A control box hangs beside a machine head. Its left wall and back are to be designed; right wall, roof and floor are welded on.

Datum: the middle of the box's front; x right, y back, z up.
- Outside size 252 wide, 350 high, 270 deep. The right wall's inner face is at x = 124; roof and floor begin at z = ±173.
- The door closes on a 14 mm gasket, with M4 screws at x = -116, z = 0 and ±152.
- A panel that weighs 6 kg with its electrics hangs on the back by M5 screws at x = ±98, z = -57 and 148.
- A 60 mm fan at y = 160, z = -120 and a vent at y = 160, z = 120 sit in the left wall. Both have M4 screws on a 50 mm square, which also hold a 70 mm square filter grille over each from outside.
- Oil mist in the air; the box stays unpainted.
- Our press brake's ram hits a box folded deeper than it is wide.
- 60 a year.

Folding both side walls onto one back would make a box 270 mm deep and 252 mm wide, which the brake can't close. This piece therefore has only the front lip, the left wall and the back, with two bends. The right side stays open for its own wall.

It is 2 mm stainless 304, polished after welding, so oil mist does the sheet no harm and paint isn't needed. At the slots, the grilles' filter mats catch the coarser drops before they reach the electrics. The lip is 18 mm wide, which gives the 14 mm gasket a seat. Its three 5.4 mm holes take clinch nuts, because 2 mm of sheet is too thin for a durable M4 thread.

Fan and vent share one pattern of six slots, 44 x 4 mm, with four screw holes. The narrow slots keep fingers out. Everything is cut flat; the nut holes are then drilled to size.

Height is 346 mm, which fits between roof and floor.

The part in CadQuery (millimetres):

```python
"""Box shell."""

import cadquery as cq

BOX_W, BOX_H, BOX_L, BOX_T, BOX_LIP = 252, 350, 270, 2, 18
DOOR_SCREWS = [(x, z) for x in (-116, 116) for z in (-152, 0, 152)]
BACK_SCREWS = [(x, z) for x in (-98, 98) for z in (-57, 148)]
FAN_AT = (160, -120)
FAN_PITCH = 50
VENT_AT = (160, 120)
VENT_SLOT = (44, 4)
CLEAR = {3: 3.4, 4: 4.5, 5: 5.5, 6: 6.6, 8: 9, 10: 11, 12: 13.5}
CLINCH_HOLE = 5.4

FAN_SCREWS = [(j * FAN_PITCH / 2, k * FAN_PITCH / 2) for j in (-1, 1) for k in (-1, 1)]


def box_wall():
    """A side wall from its lip at the door to the back."""
    outer, inner = -BOX_W / 2, -BOX_W / 2 + BOX_T
    lip, end = outer + BOX_LIP, BOX_W / 2 - BOX_T
    wall = (
        cq.Workplane("XY")
        .polyline([
            (lip, 0), (outer, 0), (outer, BOX_L), (end, BOX_L),
            (end, BOX_L - BOX_T), (inner, BOX_L - BOX_T), (inner, BOX_T), (lip, BOX_T),
        ])
        .close()
        .extrude(BOX_H / 2 - BOX_T, both=True)
    )
    inside = cq.selectors.BoxSelector((inner - 1, BOX_T - 1, -1), (inner + 1, BOX_L - BOX_T + 1, 1))
    wall = wall.edges(inside).fillet(BOX_T)
    wall = wall.edges("|Z and <X").fillet(2 * BOX_T)
    clinch_holes = (
        cq.Workplane("XZ")
        .pushPoints([(x, z) for x, z in DOOR_SCREWS if x < 0])
        .circle(CLINCH_HOLE / 2)
        .extrude(-BOX_T)
    )
    return wall.cut(clinch_holes)


back_holes = (
    cq.Workplane("XZ", origin=(0, BOX_L, 0))
    .pushPoints(BACK_SCREWS)
    .circle(CLEAR[5] / 2)
    .extrude(BOX_T)
)

side = cq.Workplane("YZ", origin=(-BOX_W / 2, 0, 0))
vent_slots = (
    side
    .pushPoints([(y, z + 7 * (k - 2.5)) for y, z in (VENT_AT, FAN_AT) for k in range(6)])
    .slot2D(*VENT_SLOT)
    .extrude(BOX_T)
)
fan_holes = (
    side
    .pushPoints([(y + dy, z + dz) for y, z in (VENT_AT, FAN_AT) for dy, dz in FAN_SCREWS])
    .circle(CLEAR[4] / 2)
    .extrude(BOX_T)
)

result = box_wall().cut(back_holes).cut(vent_slots).cut(fan_holes)
```
